Two chain sheaves hang under the head plate of a lift mast, each between a pair of plates welded to the head. Please design that plate. A truck has four, which makes 480 a year.

Datum is the sheave's axis. The head's underside is 100 above it. The sheave is 148 across its flanges and 50 wide; the inner faces of a pair are 52 apart, and the pin's head and circlip need the pair to measure 92 outside.

The pin is 40 in diameter and must not turn. Its head has a radius of 38 and a hole for an M6 screw, 30 from the axis.

Both runs of the chain pull down with 30 kN each, so one plate carries 30 kN. The mast works all day, and the pin must come out for service.

The outside measure leaves 20 mm a plate. The load pulls straight down from the head, so a simple strap will do: 90 wide, from the weld at the top to 45 below the axis, with 40 mm radii at the lower corners.

The weakest section lies across the bore. The 90 mm less the 40 bore and the 6 mm screw hole leaves 880 mm² and 34 MPa under 30 kN. The pin presses on the bore with 37.5 MPa. S355 takes this over many lifts, and 25 mm of steel remain under the pin.

The tapped M6 hole sits 30 from the axis at the side. It takes the keeper screw through the pin's head. Only one plate of a pair needs it, but all get it, so there is just one part.

The blank is laser-cut. The pin bore is finished in line through both plates after welding, because the pin has to slide out by hand.

CAD program (CadQuery, mm):

```python
"""Sheave cheek."""

import cadquery as cq

SIDE_T = 20
MIDDLE_HEAD = 2950
MAIN_SHEAVE = (235, 1694, 2850)
KEEPER_R = 30
PIVOT_D = 40


high = MIDDLE_HEAD - MAIN_SHEAVE[2]
cheek = (
    cq.Workplane("XY")
    .moveTo(0, (high - 45) / 2)
    .rect(90, high + 45)
    .extrude(SIDE_T)
    .edges("|Z")
    .edges("<Y")
    .fillet(40)
    .faces(">Z")
    .workplane(origin=(0, 0, 0))
    .hole(PIVOT_D)
    .pushPoints([(-KEEPER_R, 0)])
    .hole(6)
)

result = cheek
```
